Job: connect a robot's right elbow drive to the actuator that twists the forearm. 100 a year.

From the arm's centreline at elbow height, the elbow axis lies 13 mm in front. The drive's output face is 27 mm outboard and looks outboard, with an 18 mm spigot, six M4 on a 30 mm circle and a 5 mm dowel 15 mm above the axis. Inboard of that face the drive wears a cap of 39 mm radius, which the bracket swings round through 140°.

The forearm actuator hangs on the centreline with its back 48 mm below the datum. It is 56 mm across, with four M3 threads on a 46 mm circle at 45° and a 16 mm hollow shaft. A 3.5 mm cable enters the shaft from the inboard side. A cover band screws on with M3, front and back, 30 mm from the centreline and 44 mm down.

The elbow gives 60 N m at peak. With 3 kg in the hand, the arm's weight can also pull sideways with 14 N m.

Between the cap's 39 mm radius and the actuator's back at 48 mm there's room for a floor of 8 mm, from 40 to 48 mm down. An upright 7 mm plate on the drive's output face carries it. The two form an L, milled from a 7075 billet.

The upright narrows from 50 mm at the drive to 24 mm just above the floor, and that neck decides the thickness. At 60 N m in its plane, 7 × 24² / 6 = 672 mm³ gives 89 MPa. The 14 N m across it gives about 70 MPa over 196 mm³. Both are low for 7075.

The M4 heads are sunk in the upright and the M3 heads in the floor, where the cap passes 1 mm above. A slot 16 mm wide runs from the centre to the inboard edge, so the cable can be laid in from the side. The floor's edge has two M3 threads for the band.

CAD program (CadQuery, mm):

```python
"""Right forearm bracket."""

import math
import cadquery as cq

ELBOW_AHEAD = 13
METRIC = {3: dict(pitch=0.5, clear=3.4, sink=6.2), 4: dict(pitch=0.7, clear=4.5, sink=7.5)}
SUNK = 0.3  # a head lies this far under the face
LEAD_IN = 0.5  # the chamfer at a bore's mouth
SMALL = dict(out=4, out_circle=30, pin=5, pilot=18)
NECK_SERVO = dict(length=44, rear_circle=46, bore=16)
ELBOW_SEAT = (27, -ELBOW_AHEAD, 0)  # from the arm's centre line at the elbow
FOREARM_SEAT = (0, 0, -92)
BAND_SCREW_Z = -44


def belt(workplane, *wheels):
    """The outline of a belt that runs anticlockwise round circles (u, v, r); a negative r is a hollow corner."""
    normals = []
    for a, b in zip(wheels, wheels[1:] + wheels[:1]):
        normals.append(math.atan2(b[1] - a[1], b[0] - a[0]) - math.acos(round((a[2] - b[2]) / math.dist(a[:2], b[:2]), 12)))

    def on(w, t):
        return w[0] + w[2] * math.cos(t), w[1] + w[2] * math.sin(t)

    outline = workplane.moveTo(*on(wheels[0], normals[-1]))
    for k, w in enumerate(wheels):
        t0, t1 = normals[k - 1], normals[k]
        if k:
            outline = outline.lineTo(*on(w, t0))
        turn = (t1 - t0) % math.tau - (math.tau if w[2] < 0 else 0)
        outline = outline.threePointArc(on(w, t0 + turn / 2), on(w, t1))
    return outline.close()


def make_left_forearm_bracket():
    (x, y, _), floor = ELBOW_SEAT, FOREARM_SEAT[2] + NECK_SERVO["length"]
    plate = belt(cq.Workplane("XY", origin=(0, 0, floor)), (0, 0, 30), (x + 6, -12, 1), (x + 6, 12, 1)).extrude(8)
    wall = belt(
        cq.Workplane("YZ", origin=(x, 0, 0)),
        (y, 0, 25), (-18, floor + 10, -6), (-11, floor + 4, 1), (11, floor + 4, 1),
    ).extrude(7)
    bracket = plate.union(wall)

    # The bore for an output flange's pilot, its dowel's hole and the six screws
    seat = cq.Workplane(cq.Plane(origin=ELBOW_SEAT, xDir=(0, 0, 1), normal=(-1, 0, 0)))
    outside = cq.Workplane(cq.Plane(origin=(x + 7, y, 0), xDir=(0, 0, 1), normal=(1, 0, 0)))
    screw = METRIC[SMALL["out"]]
    bracket = (
        bracket.copyWorkplane(seat)
        .pushPoints([(0, 0)])
        .cskHole(SMALL["pilot"], SMALL["pilot"] + 2 * LEAD_IN, 90, depth=7)
        .copyWorkplane(seat)
        .pushPoints([(SMALL["out_circle"] / 2, 0)])
        .hole(SMALL["pin"], depth=7)
        .copyWorkplane(outside)
        .polarArray(SMALL["out_circle"] / 2, 30, 360, 6)
        .cboreHole(screw["clear"], screw["sink"], SMALL["out"] + SUNK, depth=7)
    )

    # The neck actuator's screws
    screw = METRIC[3]
    bracket = (
        bracket.copyWorkplane(cq.Workplane("XY", origin=(0, 0, floor + 8)))
        .polarArray(NECK_SERVO["rear_circle"] / 2, 45, 360, 4)
        .cboreHole(screw["clear"], screw["sink"], 3 + SUNK, depth=8)
    )

    # cable way
    bracket = bracket.cut(
        cq.Workplane("XY", origin=(0, 0, floor))
        .center(-20, 0)
        .slot2D(40 + NECK_SERVO["bore"], NECK_SERVO["bore"])
        .extrude(8)
    )

    # Blind threads, drilled three pitches deeper
    pitch = screw["pitch"]
    for s in (1, -1):
        side = cq.Workplane(cq.Plane(origin=(0, s * 30, BAND_SCREW_Z), xDir=(1, 0, 0), normal=(0, s, 0)))
        bracket = (
            bracket.copyWorkplane(side)
            .pushPoints([(0, 0)])
            .cboreHole(3 - pitch, 3, 7, depth=7 + 3 * pitch)
        )
    return bracket


part = make_left_forearm_bracket()

result = part.mirror("YZ")
```
